- Protects the front edge of a quadcopter's 2.5 mm laminate floor plate from splitting when the nose hits the ground.
- Datum: the plate's underside, frame centre, nose toward −y.
- The plate ends in two toes at y = −50.3, between x = 10.8 and 14.4 on each side. Between them its edge lies at y = −47.2. Its sides are at x = ±16.1.
- A window in the plate starts at y = −44 and stays open.
- Two M2 screws at (±12.75, −45.3) pass up through the plate into the camera supports standing flat on it. Heads are 1.3 mm high.
- Flat ground is 3 mm below the plate. Propellers sweep outside x = ±18.5.
- Knocks up to 61 N, wet grass, 0 to 40 °C.
- Annual need: 1,200.

The laminate needs something that yields before its edge does, so this is TPU, moulded in one piece across both toes and held by the two screws already there.

Ground clearance fixes the floor. With 1.2 mm under the plate and a 1.3 mm screw head, 0.5 mm remains of the 3 mm available. That is tight, and the heads will scrape on rough ground.

A rim rises 2.4 mm around the plate's edge. It stops 0.1 mm below the plate's top, so the camera supports still sit flat on the plate. There is 0.25 mm play all round, and about 1 mm of wall outside it. The sides reach x = 17.4, 1.1 mm short of the propellers.

The middle strip ends at y = −44, which leaves the window open. Screw holes are 2.4 mm. The shape opens upward only, so a two-part mould without slides makes it.

CAD program (CadQuery, mm):

```python
"""Bumper. z = 0 is the bottom plate's underside."""

import math
import cadquery as cq

EDGE_BREAK = 0.25
M2_CLEAR_MOULDED = 2.4
POST_X = 12.75
BUMPER_SCREW = (POST_X, -45.3)
WAIST = (15.8, 6.9, 1.5)
LOBE = [(23, 14.9, 2), (23.6, 17.2, 1.5), (20.5, 21.5, 1.5), (18.3, 22, 2)]
FORK = (0, 14.3, 4)
NOSE = [(7.7, -47.2, 1), (10.8, -50.3, 1), (14.4, -50.3, 1), (16.1, -46.5, 1.5), (16.1, -43.8, 1.5), (14.2, -41, 1)]
NECK = [(15.5, -39, 1.5), (15.5, -35, 1.5), (13, -32.8, 1.5), (13, -26.5, 2), (15.9, -21.5, 0.8)]
BUMPER = [(7.2, -48.5, 0.5), (10.3, -51.6, 1.5), (15.3, -51.6, 1.5), (17.4, -46.8, 2), (17.4, -43.4, 2), (16, -41.7, 0.5), (15.9, -40.8, 0.5), (15.2, -40, 0.3), (5, -44, 0.5)]
BUMPER_T, BUMPER_RIM, BUMPER_PLAY = 1.2, 2.4, 0.25


def pair(*places):
    """Each place and its twin across the centre line."""
    return [(side * x, y) for x, y in places for side in (1, -1)]


def across(corners):
    return [(-x, y, r) for x, y, r in reversed(corners)]


def ahead(corners):
    return [(x, -y, r) for x, y, r in reversed(corners)]


def whole(half):
    return half + across([c for c in half if c[0]])


def profile(corners, z=0):
    """A closed polygon with a radius at each corner, drawn at height z."""
    points, turns = [cq.Vector(x, y, 0) for x, y, _ in corners], []
    for k, (point, (_, _, r)) in enumerate(zip(points, corners)):
        back, on = (points[k - 1] - point).normalized(), (points[(k + 1) % len(points)] - point).normalized()
        half = back.getAngle(on) / 2
        turns.append((
            point + back * (r / math.tan(half)),
            point + (back + on).normalized() * (r * (1 / math.sin(half) - 1)),
            point + on * (r / math.tan(half)),
        ))
    start, middle, end = turns[0]
    outline = cq.Workplane("XY", origin=(0, 0, z)).moveTo(start.x, start.y).threePointArc((middle.x, middle.y), (end.x, end.y))
    for start, middle, end in turns[1:]:
        outline = outline.lineTo(start.x, start.y).threePointArc((middle.x, middle.y), (end.x, end.y))
    return outline.close()


CLAMP = ahead([WAIST, *LOBE]) + [WAIST, *LOBE]
BOTTOM_OUTLINE = whole(NOSE + NECK + CLAMP + [FORK])

bumper = (
    profile(whole(BUMPER), -BUMPER_T)
    .extrude(BUMPER_T + BUMPER_RIM)
    .faces("<Z")
    .edges()
    .chamfer(EDGE_BREAK)
)
bumper = bumper.cut(profile(BOTTOM_OUTLINE).offset2D(BUMPER_PLAY).extrude(BUMPER_RIM))
bumper = (
    bumper.copyWorkplane(cq.Workplane("XY", origin=(0, 0, BUMPER_RIM)))
    .pushPoints(pair(BUMPER_SCREW))
    .hole(M2_CLEAR_MOULDED)
)

result = bumper
```
